A striking solenoid needs a former for its winding, insulated from the iron around it: 1,200 a year. It fits over a 16 mm brass sleeve, inside a 36 mm steel bore, and is clamped between two steel poles 21 mm apart. It must hold 180 turns of enamelled wire, 0.855 mm over the enamel. A thermal cut-out of 13.5 x 5.4 x 2.2 mm has to lie directly on the end of the winding, its long side across the radius, with its inner face 9.2 mm from the axis. The winding's start lead comes out at the same end. The coil may reach 110 °C and is potted in resin afterwards.

Heat and clamping rule out soft plastics: at 110 °C the former must stay hard between the poles. Phenolic laminate does, insulates, and can be turned from rod without a mould.

The wire decides the room. Nine layers of twenty turns take 17.1 x 7.7 mm, so the winding space is 17.6 mm long and 8.5 deep, between an 18 mm core and 35 mm flanges. The core's wall is only 0.95 mm. The winding space is therefore plunged while the rod is still solid, and the 16.1 mm bore follows.

The lower flange is 1 mm. The upper one is 2.4 mm, just over the cut-out's 2.2, so the cut-out stays below the pole. A notch 18 mm wide is milled through that flange from 9.2 mm off the axis outward. It lets the cut-out touch the copper and leaves a way for the start lead.

CAD program (build123d, mm):

```python
"""Bobbin."""

from build123d import *

SHELL_Z = 129
SHELL_H = 34
CAP_Z = SHELL_Z + SHELL_H
SHELL_FLOOR = 5
POLE_Z = SHELL_Z + SHELL_FLOOR
POLE_T = 2
TOP_POLE_T = 6
BOBBIN_Z, BOBBIN_D, BOBBIN_FLANGE, BOBBIN_TOP = POLE_Z + POLE_T, 35, 1, 2.4
CUT_OUT_R = 9.2
CUT_OUT_NOTCH = 18
BOBBIN_H = CAP_Z - TOP_POLE_T - BOBBIN_Z
SLEEVE = 16
BOBBIN_CORE = SLEEVE + 2 * BOBBIN_FLANGE


def turned(*outline):
    """Revolves an outline of radii and heights about z."""
    with BuildSketch(Plane.XZ) as half:
        Polygon(*outline, align=None)
    revolve(half.sketch, Axis.Z)


r, bore, core = BOBBIN_D / 2, SLEEVE / 2 + 0.05, BOBBIN_CORE / 2
low, high = BOBBIN_FLANGE, BOBBIN_H - BOBBIN_TOP
with BuildPart() as bobbin:
    turned((bore, 0), (r, 0), (r, low), (core, low), (core, high), (r, high), (r, BOBBIN_H), (bore, BOBBIN_H))
    with BuildSketch(Plane.XY.offset(high)):
        with Locations((CUT_OUT_R + r / 2, 0)):
            RectangleRounded(r, CUT_OUT_NOTCH, 2)
    extrude(amount=BOBBIN_TOP, mode=Mode.SUBTRACT)

result = bobbin.part
```
